Two pins, 80 mm apart, locate a robot tool changer's plates; one fits a round bush, and this bush takes the other and must only stop the tool from turning, with up to 1,400 N across the line between the pins. Its pin, of 42CrMo4, is 6.985 mm thick down to 6 mm below the mating face and tapers to 3 mm at its end, 22 mm below that face; each plate's pin holes may lie 0.02 mm out of place. The bush sits in a 12 mm H7 hole, 9.2 mm deep, in an aluminium plate; a 7.5 mm hole goes on through the plate for the pin's end. If the tool is offered the wrong way round, the other pin, 7.985 mm thick and tapered over the same length to 4 mm, arrives here and must not get in far enough for the tool to lock. The pin slides in at every tool change, and 300 bushes are needed a year.

A round bore would fix the distance between the pins twice. The four holes can add up to 0.08 mm of error, far more than a close fit forgives. The bore is therefore a slot, 7 mm wide and 7.4 mm long, with its length along the line between the pins. Across that line 0.015 mm of play remains; along it the pin has 0.2 mm each way. Pressing the bush in closes the slot by up to 0.009 mm, so 7 mm is its width once pressed in, and it is cut wider by what the first bushes lose.

The slot also stops the wrong pin, which at 7.985 mm fits neither its width nor its length. The tapered end does enter, but it is 7 mm thick 10 mm below its own plate's face, and the slot's full grip begins 1.2 mm below the other: the plates stop 10 - 1.2 = 8.8 mm apart, too far for the tool to lock.

The pin slides here under load, so I use 100Cr6, turned, hardened, ground outside, wire-eroded for the slot, which a lathe can't cut, and blackened. The outside is 12.03 mm for a press fit, and 9 mm of length leaves the bush 0.2 mm under the mating face. A 1 mm chamfer at the mouth guides the pin in. Pin and slot overlap over 4.8 mm below it. The pin touches the slot's flat side along a line, with 1,400 / 4.8 = 292 N/mm; on the pin's radius of 3.49 mm the Hertz pressure is √(292 × 115,000 / (π × 3.49)) = 1,750 MPa. Hardened 100Cr6 bears about 4,000 MPa at rest. The pin needs a hardened surface too: 42CrMo4 that is only quenched and tempered, with a yield strength of 900 MPa, starts to give at about 1,500 MPa. The press mandrel turns the slot to its direction.

CAD program (FreeCAD, mm):

```python
"""Key bush. z = 0 is the end that goes in first, 9.2 mm below the mating face; the mouth is at the top.
Slotted along x, the line between the pins; the press mandrel clocks it by the slot."""

import FreeCAD as App
import Part
from FreeCAD import Vector

EDGE = 0.5
KEY_D = 7
KEY_SLOT = 0.4
BUSH_D = 12.03
BUSH_L = 9
BUSH_MOUTH = 1


def bush_blank():
    blank = Part.makeCylinder(BUSH_D / 2, BUSH_L)
    bottom = [e for e in blank.Edges if e.BoundBox.ZMax < EDGE]
    return blank.makeChamfer(EDGE, bottom)


def slot(separation, height, length):
    x, r = separation / 2, height / 2
    wire = Part.Wire([
        Part.LineSegment(Vector(-x, -r, 0), Vector(x, -r, 0)).toShape(),
        Part.Arc(Vector(x, -r, 0), Vector(x + r, 0, 0), Vector(x, r, 0)).toShape(),
        Part.LineSegment(Vector(x, r, 0), Vector(-x, r, 0)).toShape(),
        Part.Arc(Vector(-x, r, 0), Vector(-x - r, 0, 0), Vector(-x, -r, 0)).toShape(),
    ])
    return Part.Face(wire).extrude(Vector(0, 0, length))


blank = bush_blank()
bush = blank.cut(slot(KEY_SLOT, KEY_D, BUSH_L))

# 90 degree countersink: as deep as its radius
mouth_r = KEY_D / 2 + BUSH_MOUTH
bush = bush.cut(Part.makeCone(0, mouth_r, mouth_r, Vector(0, 0, BUSH_L - mouth_r)))

result = bush.removeSplitter()
Part.show(result)
```
